- Job: the standing slide face under the turntable of a small robot arm.
- Below it lies a flat plastic disc, 40 mm across. Above it turns a painted fibreboard ring, 40 mm outside and 18.4 mm inside.
- The nominal space between them is 0.5 mm, of which 0.1 mm must stay free. Three boards of 3 mm lie in the stack that sets this space, and their thickness varies from batch to batch.
- A fixed servo tower stands up through the middle: 11.7 mm round, with a lobe 5.4 mm wide whose end is centred 6.2 mm ahead of the axis.
- When the arm reaches out, the ring's rim presses down with about 8 N. Drag should stay under 0.02 N m. The ring turns 90° each way.
- No lubricant, since pupils handle it. 400 a year.

Low drag without grease points to PTFE. At a friction of about 0.1, the rim's 8 N at 20 mm radius costs 8 × 0.1 × 0.02 = 0.016 N m.

The shim is a 40 mm disc, so it supports the ring right out to the rim, where the load comes down. Its thickness is what remains of the space: 0.5 − 0.1 = 0.4 mm. If the boards come 0.1 mm too thick, the three of them take 0.3 mm of that, so the foil is picked in 0.1 mm steps for each batch.

It must not turn with the ring. The hole therefore follows the servo's tower, a 12 mm circle with a 5.6 mm wide slot for the lobe, and that shape keys it without glue or screws. It is simply laid on. A steel-rule die punches it from foil. It must not go on the laser, whose heat breaks PTFE down into very poisonous fumes, hydrogen fluoride among them.

CAD program (FreeCAD, mm):

```python
"""Bearing shim. The standing face of the base bearing; its foil is picked in steps of 0.1 to suit each batch of board."""

import FreeCAD as App
import Part
from FreeCAD import Vector

T = 3                                   # sheet
PLAY = 0.2                              # added to the hole round the servo's tower
SERVO_W = 11.8
EAR_Z = 15.8
EAR_T = 2.5
EAR_TOP = EAR_Z + EAR_T
BOSS_AT, BOSS_D = 6.2, 5.4              # cap over the idler gears
HORN_Z = 29.8
HORN_REACH = HORN_Z - EAR_TOP           # from the mounting face to the horn's arm
DECK_TOP = 27.5
DECK_Z = DECK_TOP - T
BEARING_D = 40
DISC_T = 2
BEARING_PLAY = 0.1                      # under the ring, with the horn screwed hard down on its spline
FLOOR_TOP = DECK_Z + HORN_REACH         # under the seated horn
FLOOR_Z = FLOOR_TOP - T
BEARING_SHIM = FLOOR_Z - T - BEARING_PLAY - DISC_T - DECK_TOP


def keyhole(shaft, turn):
    """For a servo's gear tower, whose idler cap lies the way of turn."""
    tower = Part.makeCylinder((SERVO_W + PLAY) / 2, BEARING_SHIM)
    r = (BOSS_D + PLAY) / 2
    outline = Part.Wire([
        Part.makeLine(Vector(0, -r, 0), Vector(BOSS_AT, -r, 0)),
        Part.Arc(Vector(BOSS_AT, -r, 0), Vector(BOSS_AT + r, 0, 0), Vector(BOSS_AT, r, 0)).toShape(),
        Part.makeLine(Vector(BOSS_AT, r, 0), Vector(0, r, 0)),
        Part.makeLine(Vector(0, r, 0), Vector(0, -r, 0)),
    ])
    cap = Part.Face(outline).extrude(Vector(0, 0, BEARING_SHIM))
    hole = tower.fuse(cap).removeSplitter()
    hole.Placement = App.Placement(Vector(*shaft, 0), App.Rotation(Vector(0, 0, 1), turn))
    return hole


part = Part.makeCylinder(BEARING_D / 2, BEARING_SHIM).cut(keyhole((0, 0), 0))

result = part.removeSplitter()
Part.show(result)
```
